A survey drone's removable wing rests on its thin plastic pod through one resilient support on each side, centred 53 mm from the middle. Measured aft from the wing's leading edge and up from the boom's axis, the pod's top lies at about 39 mm at station 2, 32 mm at station 65 and 22 mm at station 333. The wing's underside falls from 43 mm at station 25 to 33 mm at station 333, and curves up ahead of station 25 to about 51 mm at station 2. A hatch ends 40 mm from the middle and a wedge under the wing starts at 60 mm. Rubber cords press the wing down with about 260 N per side. The support must take up waves in the formed pod and keep the wing from rocking; 80 are needed a year.

The gap is only 10 to 11 mm over most of its length, and the pod's surface is not exact, so the support has to give. I choose springy polypropylene foam, cut by laser from sheet as a side profile. That needs no tool, and the same piece fits left and right.

The strip is 331 mm long and 10 mm wide, which leaves room to the hatch and to the wedge. Under 260 N the pressure is 260 / (331 × 10) = 0.08 MPa. From station 65 aft I make it 13 to 14 mm thick. Ahead of that it thins to just under 10 mm at station 25, where the gap is only about 7 mm. So the cords squeeze it by about 3 mm and it stays in contact along its whole length.

Its lower edge has two slopes to follow the pod. The upper edge follows the wing's flat underside, then rises 7 mm over the front 23 mm to meet the curve of the leading edge. The corners are rounded by 1 mm.

The model, in CadQuery:

```python
"""Wing seat. The wing's leading edge lies at x = 495, so station 2 is x = 497; y is up from the boom's axis, and the width runs along z."""

import cadquery as cq

SEAT_WIDTH = 10
SEAT = [(497, 37), (560, 29.5), (828, 19.5), (828, 33.5), (520, 44), (497, 51)]


def rounded(points, radius):
    """A face within a polygon, with the corners that a cutter leaves."""
    return cq.Sketch().polygon([*points, points[0]]).vertices().fillet(radius).reset()


def make_wing_seat():
    return cq.Workplane("XY").placeSketch(rounded(SEAT, 1)).extrude(SEAT_WIDTH)


result = make_wing_seat()
```
